A boiling bath needs a removable standing waste that sets its highest water level and, when pulled out by hand, empties it. All heights are from the seat at the bottom of the drain socket. The socket's bore is 18 mm and 12 mm deep, with a 16 mm threaded outlet below the seat; an O-ring of 15 × 1.5 mm is to seal in it. Water is held at 118 mm and must not reach the lid at 134 mm. Each cup that is lowered in displaces 0.14 L within about a second. The nearest cup's side is 19 mm from the socket's axis. We build 100 baths a year.

The top edge is the weir, so the length follows from the levels: 120 mm puts it 2 mm above the held water and 14 mm below the lid. PTFE stands boiling water and acid, and limescale holds poorly to it.

The pipe is ground rod of 18 mm, drilled 12 mm through, so only the plug end needs turning. That end is 17.9 mm for 15 mm, longer than the socket is deep, so the pipe bottoms on its seat before the full diameter arrives.

The O-ring's groove is 2 mm wide, 5 mm up, with a 15.5 mm root. In the 18 mm bore this leaves 1.25 mm for a 1.5 mm ring, a squeeze of 17 %. The wall there is still 1.75 mm.

PTFE swells by about 0.17 mm on this diameter from cold to boiling, which takes up the 0.1 mm play. The pipe is therefore pulled only when the bath has cooled.

The part in CadQuery (millimetres):

```python
"""Overflow pipe. A standing waste: its top is the weir for what the cups displace, and with it pulled out the bath drains."""

import cadquery as cq

OVERFLOW_Z = 213
BATH_Z = 105
DRAIN_BORE = 18
DRAIN_SEAT = 12
OVERFLOW_BORE = 12
OVERFLOW_PLAY = 0.1
OVERFLOW_PLUG = 15
O_GROOVE = (15.5, 2, 5)

r, (root, wide, at) = (DRAIN_BORE - OVERFLOW_PLAY) / 2, O_GROOVE
inner, outer = OVERFLOW_BORE / 2, DRAIN_BORE / 2
top = OVERFLOW_Z - BATH_Z + DRAIN_SEAT
ends = 0.3

# half section of (radius, z)
section = [
    (inner, 0),
    (r - ends, 0),
    (r, ends),
    (r, at - wide / 2),
    (root / 2, at - wide / 2),
    (root / 2, at + wide / 2),
    (r, at + wide / 2),
    (r, OVERFLOW_PLUG),
    (outer, OVERFLOW_PLUG),
    (outer, top - ends),
    (outer - ends, top),
    (inner, top),
]

result = cq.Workplane("XZ").polyline(section).close().revolve(360, (0, 0, 0), (0, 1, 0))
```
